The floor of a flameproof pan head is wanted. It closes the head from below and bolts it to a pedestal. Datum: the underside, on the pan axis. Angles run from +x toward +y.

- Above, the head's base is a ring of 129 bore and 148 outside, with six M4 threads evenly on 139, the first at 8 degrees. Its lower face sits 6 above the datum.
- Below, the pedestal has six M5 threads evenly on 163, the first at 38 degrees, reached from above with the base in place, and two 4 mm pins, 3.65 high, at y = -56 and y = +52.
- An M16 x 1.5 cable socket enters at the centre from below.
- An encoder's read head stands inside on two M3 screws, on a 47 circle at 45 and 135 degrees.

Test pressure is 1.5 MPa. The joint needs an O-ring and at least 12.5 mm of unbroken flame path inside it, with a 0.1 gap. Keep 3 mm behind blind holes. IP66, outdoors, 60 a year.

Pressure on the 129 bore is 19.6 kN, or 3.3 kN for each M4 screw. The floor is 11 thick over a 119 cup. Simply supported it would see about 54 MPa, doubled at the socket's hole to some 110, well inside 6061-T6. That thickness also leaves over 3 behind the M3 holes and 4.8 behind the pin holes.

The spigot is 128.9 across and 18 long. Its O-ring groove sits low, beside the solid floor rather than the thin cup wall, and leaves 12.7 of land above.

The outer flange is 6 thick and 178 across. On the 163 circle the M5 heads then clear the base by about 2 and stay inside the edge. The M4 screws are sunk from below, so the underside lies flat on the pedestal.

It is turned from bar at both ends, then drilled, tapped and powder-coated with its joint masked.

CAD program (CadQuery, mm):

```python
"""Head flange."""

from math import cos, radians, sin
import cadquery as cq

PITCH = {2.5: 0.45, 3: 0.5, 4: 0.7, 5: 0.8, 6: 1, 8: 1.25, 10: 1.5, 12: 1.75}
CLEAR = {2.5: 2.9, 3: 3.4, 4: 4.5, 5: 5.5, 6: 6.6, 8: 9, 10: 11, 12: 13.5}
SUNK = 2.24  # ISO 10642 head, in diameters
GLAND = 16
GROOVE_W = 2.65
GROOVE_DEEP = 1.5
RING_BACK = 3.5
FLAME_GAP = 0.1  # across the spigot, on the diameter, IEC 60079-1
FLAME_SPIGOT = 18  # leaves 12.5 of unbroken land inboard of the O-ring; 3 of metal stay round each blind hole in a flameproof wall
DOWEL_ROOM = 4.1
FLANGE_D, FLANGE_T, FLANGE_FLOOR, FLANGE_CUP, FLANGE_PCD = 178, 6, 11, 119, 163
BASE_BORE = 129


def ring(d, count, first=0):
    """Points on a bolt circle."""
    return [(d / 2 * cos(a), d / 2 * sin(a)) for a in (radians(first + k * 360 / count) for k in range(count))]


FLANGE_SCREWS = ring(FLANGE_PCD, 6, 38)
BASE_SCREWS = ring(139, 6, 8)
CARRIER_SCREWS = ring(47, 4, 45)
READ_HEAD_SCREWS = CARRIER_SCREWS[:2]
HEAD_DOWELS = [(0, -56), (0, 52)]


def seal_groove(bore, z):
    """The O-ring groove of a spigot that enters this bore."""
    return (
        cq.Workplane("XY", origin=(0, 0, z))
        .circle((bore + 1) / 2)
        .circle(bore / 2 - GROOVE_DEEP)
        .extrude(GROOVE_W / 2, both=True)
    )


def shaped_holes(steps, z, way, at):
    """Holes of one section (diameter, depth), from height z upward (way 1) or downward (way -1)."""
    tool = (
        cq.Workplane("XZ")
        .polyline([(d / 2, z + way * depth) for d, depth in steps])
        .close()
        .revolve(360, (0, 0, 0), (0, 1, 0))
        .val()
    )
    return cq.Workplane("XY").pushPoints(at).eachpoint(lambda loc: tool.moved(loc))


def tapped(m, z0, z1, at):
    """Blind tapped holes from the face at z0 to z1; the drill goes two pitches further."""
    core, deep = m - PITCH[m], abs(z1 - z0)
    drilled = deep + 2 * PITCH[m]
    steps = [(0, 0), (m, 0), (m, deep), (core, deep), (core, drilled), (0, drilled + 0.3 * core)]
    return shaped_holes(steps, z0, 1 if z1 > z0 else -1, at)


def blind_holes(d, z0, z1, at):
    """Holes for dowels, from the face at z0 to z1."""
    deep = abs(z1 - z0)
    return shaped_holes([(0, 0), (d, 0), (d, deep), (0, deep + 0.3 * d)], z0, 1 if z1 > z0 else -1, at)


def countersunk(m, z0, z1, at):
    """Holes for ISO 10642 screws whose heads lie at z0."""
    head, deep = SUNK * m, abs(z1 - z0)
    steps = [(0, 0), (head, 0), (CLEAR[m], (head - CLEAR[m]) / 2), (CLEAR[m], deep), (0, deep)]
    return shaped_holes(steps, z0, 1 if z1 > z0 else -1, at)


spigot, top = BASE_BORE - FLAME_GAP, FLANGE_T + FLAME_SPIGOT
flange = (
    cq.Workplane("XY")
    .circle(FLANGE_D / 2)
    .extrude(FLANGE_T)
    .edges("%CIRCLE")
    .chamfer(0.5)
    .faces(">Z")
    .workplane()
    .circle(spigot / 2)
    .extrude(FLAME_SPIGOT)
    .faces(">Z")
    .workplane()
    .circle(FLANGE_CUP / 2)
    .cutBlind(FLANGE_FLOOR - top)
    .faces(">Z")
    .edges()
    .chamfer(0.5)
    .cut(seal_groove(BASE_BORE, FLANGE_T + RING_BACK))
    .cut(cq.Workplane("XY").circle(GLAND / 2).extrude(FLANGE_FLOOR))
    .cut(countersunk(5, FLANGE_T, 0, FLANGE_SCREWS))
    .cut(countersunk(4, 0, FLANGE_T, BASE_SCREWS))
    .cut(tapped(3, FLANGE_FLOOR, FLANGE_FLOOR - 6, READ_HEAD_SCREWS))
    .cut(blind_holes(DOWEL_ROOM, 0, 5, HEAD_DOWELS))
)

result = flange
```
